- The ball that a trailer's coupler latches on, at the top of a hand dolly.
- Coupler: 1-7/8 in (47.6 mm), SAE J684. It swivels on the ball.
- Datum: the seat, a flat steel plate 6 mm thick, 48 mm fore and aft and about 43 mm flat across. The ball's centre is to be 50 mm above it.
- An M18 bolt comes up through the plate and reaches 30.5 mm above it. Its head is held still, so this part must be turned to tighten it, with an ordinary spanner.
- Load: 2,670 N down, with 1.9 kN sideways at the ball's centre; no set at 1.5 times.
- Greased or dry, in rain. 30,000 a year.

The coupler rubs on the ball, so it is C45 steel with a chromed surface. It is drop-forged lying on its side, then turned to 47.6 mm, drilled and tapped.

The 29 mm neck is hollow where the M18 thread runs. Sideways load at the top of its 5 mm root fillet gives 1.9 kN × 35 mm = 67 N m over 2,039 mm³, about 33 MPa, so the neck has ample strength.

The thread is 36 mm deep, beyond the bolt's 30.5 mm, and its drilling goes to 44 mm, so the tap has room to run out.

The flange is 48 mm across and 10 mm thick, with two flats at 40.5 mm for a 41 mm spanner. With the flats facing sideways, the flange lies wholly on the plate's flat part. The ball's top has a 20 mm flat.

The model, in CadQuery:

```python
"""Hitch ball."""

import math
import cadquery as cq

BALL_D, BALL_H, BALL_FLAT = 47.6, 72, 20
BALL_Z = BALL_H - math.sqrt(BALL_D ** 2 - BALL_FLAT ** 2) / 2  # centre of the sphere
NECK_D, NECK_R, FLANGE_D, FLANGE_T, FLANGE_CHAMFER = 29, 5, 48, 10, 1
FLANGE_FLATS = 40.5  # for a 41 mm or 1-5/8 in spanner
BALL_THREAD = 18
BALL_PITCH = 2.5
BALL_THREAD_L = 36
BALL_DRILL_L = 44


def ball_outline():
    # centre of the fillet between neck and sphere
    fillet_x = NECK_D / 2 + NECK_R
    fillet_drop = math.sqrt((BALL_D / 2 + NECK_R) ** 2 - fillet_x ** 2)
    # where that fillet runs into the sphere
    k = (BALL_D / 2) / (BALL_D / 2 + NECK_R)
    return (
        cq.Workplane("XZ")
        .moveTo(0, 0)
        .lineTo(FLANGE_D / 2 - FLANGE_CHAMFER, 0)
        .lineTo(FLANGE_D / 2, FLANGE_CHAMFER)
        .lineTo(FLANGE_D / 2, FLANGE_T - FLANGE_CHAMFER)
        .lineTo(FLANGE_D / 2 - FLANGE_CHAMFER, FLANGE_T)
        .lineTo(fillet_x, FLANGE_T)
        .tangentArcPoint((NECK_D / 2, FLANGE_T + NECK_R), relative=False)
        .lineTo(NECK_D / 2, BALL_Z - fillet_drop)
        .tangentArcPoint((k * fillet_x, BALL_Z - k * fillet_drop), relative=False)
        .threePointArc((BALL_D / 2, BALL_Z), (BALL_FLAT / 2, BALL_H))
        .lineTo(0, BALL_H)
        .close()
    )


drill = BALL_THREAD - BALL_PITCH
bore = (
    cq.Workplane("XZ")
    .polyline([
        (0, 0),
        (BALL_THREAD / 2, 0),
        (BALL_THREAD / 2, BALL_THREAD_L),
        (drill / 2, BALL_THREAD_L),
        (drill / 2, BALL_DRILL_L),
        (0, BALL_DRILL_L + drill / 2 * math.tan(math.radians(20))),
    ])
    .close()
    .revolve(360, (0, 0, 0), (0, 1, 0))
)
flats = (
    cq.Workplane("XY")
    .rarray(1, FLANGE_FLATS + FLANGE_D, 1, 2)
    .rect(FLANGE_D, FLANGE_D)
    .extrude(FLANGE_T)
)
ball = ball_outline().revolve(360, (0, 0, 0), (0, 1, 0)).cut(bore).cut(flats)

result = ball
```
